Inside each valve of our water pump, something has to guide the poppet, stop it after 8 mm and let the water out sideways.

Work from the floor of the valve's recess. The steel seat offers a shoulder at 10 mm height, 49.95 mm across, and a 43.3 mm spigot up to 14 mm. The recess is 50 mm wide to 14 mm height, then opens to 62 mm at 20 mm. The shut poppet has a 41 mm rim from 14.5 to 17 mm, a flat spigot top at 20 mm and a 10 mm stem up to 46 mm. Its spring, 29 mm across, needs a seat at 39 mm. From above, a spring of 34 mm inside and 44 mm outside diameter presses with 370 N at 44 mm height.

Parts must pass a 60 mm bore. Fresh water, 50 °C; 1,800 a year.

At 1,800 a year, a shape with four windows and a guide is worth a mould. I choose acetal, which slides well on the steel stem and doesn't corrode.

The cage is 34 mm high, with 3 mm walls and a 5 mm roof between the two springs. Four windows, 24 mm wide at the foot, leave four legs standing on the seat. Under the lifted poppet they open about 4 × 23.4 × 8.5 = 800 mm². The legs carry the 370 N at roughly 3 MPa.

A boss hangs from the roof to 28 mm above the recess floor, where the poppet's spigot meets it after 8 mm. The guide hole through boss and roof is 16 mm long, with at least 0.25 mm of play a side.

The windows run out through the foot and narrow upward, so the mould opens straight, without side cores. Its steep shut-off faces will need care.

CAD program (CadQuery, mm):

```python
"""Valve cage. z = 0 is its foot, on the seat's shoulder, 10 mm above the recess floor."""

import math

import cadquery as cq

SEAT_D = 50
POPPET_TOP = 17
SPIGOT_H = 3
STEM_D = 10
LIFT = 8
CAGE_Z = 10
CAGE_H = 34
CAGE_WALL = 3
CAGE_ROOF = 5
CAGE_BORE = 43.6


def turned(*outline):
    """A solid of revolution about z through the points (radius, z)."""
    return cq.Workplane("XZ").polyline(outline).close().revolve(360, (0, 0, 0), (0, 1, 0))


def cage_outside():
    return cq.Workplane("XY").circle(SEAT_D / 2 - 0.2).extrude(CAGE_H, taper=0.6)


roof, stop = CAGE_H - CAGE_ROOF, POPPET_TOP + SPIGOT_H + LIFT - CAGE_Z
cage = cage_outside().cut(
    turned((0, 0), (CAGE_BORE / 2, 0), (CAGE_BORE / 2, 3), (CAGE_BORE / 2 - 0.3, roof), (0, roof))
)

window = (
    cq.Workplane("XZ")
    .polyline([(-12, 0), (12, 0), (11, roof - 2), (-11, roof - 2)])
    .close()
    .extrude(SEAT_D)
)
for angle in (45, 135, 225, 315):
    cage = cage.cut(window.rotate((0, 0, 0), (0, 0, 1), angle))

boss_r = STEM_D / 2 + CAGE_WALL
boss_tip_r = boss_r - (roof - stop) * math.tan(math.radians(1))
cage = cage.union(turned((0, stop), (boss_tip_r, stop), (boss_r, roof), (0, roof)))

stem_bore = (
    cq.Workplane("XY", origin=(0, 0, stop))
    .circle(STEM_D / 2 + 0.45)
    .extrude(CAGE_H - stop, taper=0.6)
)
result = cage.cut(stem_bore)
```
